Staff lift this cover off, without tools, to reach a slide stainer's control board. Datum: x from the machine's middle, y forward from the rear face of the wall it hangs on, z from the bench.

- Side walls are 434 apart; a deck behind the wall is at z 159.
- A plate on the left side wall, 8 thick, stands up to z 155 from y 16 to 66.
- Board and switches: x -94 to 144, y to 56, z 145 to 181.
- Trip wires at x -70, -8, 110 run forward at z 152 to y 70.5, then down to z 118. Shield them; slides pass below at z 121. At x 194 the slides tip off their track's end, and their trailing edges swing up to z 133.
- Left of x -87 slides stand up to z 146, from y 64 forward, and are loaded by hand.
- Tubes enter the wall's rear at x -131, -56, 19, z 167.5.
- The wall has M4 threads at x ±190, z 170, facing rearward.
- A lever's grip, 10 thick, sweeps z 161 to 184 at x 170, y 61. Pressed down, it slopes 16° and its end, at y 88, dips to z 153. It unscrews by hand.
- Two lamps, bodies 32 x 10, face the operator. A lid rests on top at z 187.

400 a year.

One sheet has to clear slides on the left and shield wires on the right. I laser-cut and bend it from 1.5 mm 5052-H32 aluminium. It is 433 wide, 0.5 mm clear at each side.

A rear flange hangs behind the wall. Its two 5 mm slots are open below, so the cover drops over loosened thumb screws. A notch from x -150 to 90 passes the tubes. The top lies at z 187 for the lid, and the front leans back 12° to face the operator, with the two lamp openings of 32.2 x 10.2.

Left of x -84 the front ends at z 152, above the standing slides, and at z 159 over the plate on the side wall. To the right it steps forward at z 156 to y 74, and a skirt drops to z 130.5. That covers the wires and leaves only their tips free for the slides. Right of x 170 the skirt ends at z 135, above the tipping slides.

The lever's slot is 10.6 wide. It is closed below to keep the step whole, so the grip must come off first.

CAD program (CadQuery, mm):

```python
"""Board cover. Here y is 182 more than in the brief: the wall's rear face is at y = BULK_Y."""

from math import cos, radians, sin, tan
import cadquery as cq

INNER = 217
TOP_Z = 190
CHEEK_Y = 246
BULK_Y = 182
LID_T = 3
SHEET = 1.5
DECK_Z = 159
LEVER_X = 170
LEVER_SLOT = 5.3
COVER_Z, COVER_Y, COVER_LEAN, STEP_Z, STEP_Y, STEP_X, SKIRT_Z = TOP_Z - LID_T, 237.4, 12, 156.3, 256, -84, 130.5
THUMB_SCREWS = [(-190, 170), (190, 170)]
LAMP_X, LAMP_DOWN, LAMP_BODY = (-123, -171), 14, (32, 10, 16)
PLATE_T = 8
PLATE_X = -INNER + PLATE_T


def span(plane, u0, u1, v0, v1):
    """A rectangle between bounds, on the plane."""
    return cq.Workplane(plane).center((u0 + u1) / 2, (v0 + v1) / 2).rect(u1 - u0, v1 - v0)


def fold(t, start, end, *points):
    """A bent strip from start to end along X; points (y, z) lie on its middle, the inner radius is t."""
    middle = [cq.Vector(y, z, 0) for y, z in points]
    runs = [(b - a).normalized() for a, b in zip(middle, middle[1:])]
    normals = [cq.Vector(-d.y, d.x, 0) for d in runs]
    mitres = [
        (m + n) * (t / 2 / (1 + m.dot(n)))
        for m, n in zip(normals[:1] + normals, normals + normals[-1:])
    ]
    left = [p + m for p, m in zip(middle, mitres)]
    right = [p - m for p, m in zip(middle, mitres)]
    strip = (
        cq.Workplane("YZ", origin=(start, 0, 0))
        .polyline([(p.x, p.y) for p in left + right[::-1]])
        .close()
        .extrude(end - start)
    )
    for i in range(1, len(middle) - 1):
        inside, outside = left[i], right[i]
        if runs[i - 1].cross(runs[i]).z < 0:
            inside, outside = outside, inside
        for corner, radius in ((inside, t), (outside, 2 * t)):
            bend = cq.selectors.NearestToPointSelector(((start + end) / 2, corner.x, corner.y))
            strip = strip.edges(bend).fillet(radius)
    return strip


def cover_y(z):
    """The middle of the cover's leaning face at height z."""
    return COVER_Y + (COVER_Z - SHEET / 2 - z) * tan(radians(COVER_LEAN))


def cover_face():
    """The outside of the leaning face, with its origin level with the top."""
    out = cq.Vector(0, cos(radians(COVER_LEAN)), sin(radians(COVER_LEAN)))
    origin = cq.Vector(0, COVER_Y, COVER_Z - SHEET / 2) + out * (SHEET / 2)
    return cq.Plane(origin=origin, xDir=(-1, 0, 0), normal=out)


t, end, top, back = SHEET, INNER - 0.5, COVER_Z - SHEET / 2, BULK_Y - SHEET / 2
lean, seam = tan(radians(COVER_LEAN)), STEP_Z + 5
face = cover_face()
skirt = cq.Plane(origin=(0, STEP_Y, STEP_Z), xDir=(-1, 0, 0), normal=face.zDir)

cover = fold(t, -end, end, (back, DECK_Z + 0.5), (back, top), (COVER_Y, top), (cover_y(152), 152))
cover = (
    cover
    .cut(span(face, -end, -STEP_X + 2.5, -50, seam - top).extrude(-t))  # with a relief for the step's bend
    .cut(span(face, -PLATE_X - 1, end, -50, 159 - top).extrude(-t))
    .cut(
        cq.Workplane(face)
        .pushPoints([(-x, -LAMP_DOWN) for x in LAMP_X])
        .rect(LAMP_BODY[0] + 0.2, LAMP_BODY[1] + 0.2)
        .extrude(-t)
    )
)

step = fold(
    t, STEP_X, end,
    (cover_y(seam + 2), seam + 2),
    (cover_y(STEP_Z), STEP_Z),
    (STEP_Y, STEP_Z),
    (STEP_Y + (STEP_Z - SKIRT_Z) * lean, SKIRT_Z),
)
cover = cover.union(step).cut(span(skirt, -end, -LEVER_X, -50, -21.5).extrude(t, both=True))

lever_slot = span(
    face, -LEVER_X - LEVER_SLOT, -LEVER_X + LEVER_SLOT, STEP_Z + 3.5 - top, 0  # ends above the step's bend
).extrude(-t)
lever_notch = (
    cq.Workplane("XY")
    .box(2 * LEVER_SLOT, CHEEK_Y - COVER_Y + LEVER_SLOT, 5, centered=False)
    .translate((LEVER_X - LEVER_SLOT, COVER_Y - LEVER_SLOT, COVER_Z - 5))
)
cover = cover.cut(lever_slot).cut(lever_notch)

bulkhead = cq.Plane(origin=(0, BULK_Y, 0), xDir=(1, 0, 0), normal=(0, -1, 0))
opening = span(bulkhead, -150, 90, DECK_Z - 5, 176.5).extrude(t).edges("|Y").fillet(1.5)
cover = cover.cut(opening)
for x, z in THUMB_SCREWS:
    low, high = DECK_Z - 5, z + 2.5
    cover = cover.cut(
        cq.Workplane(bulkhead).center(x, (low + high) / 2).slot2D(high - low, 5, 90).extrude(t)
    )

result = cover
```
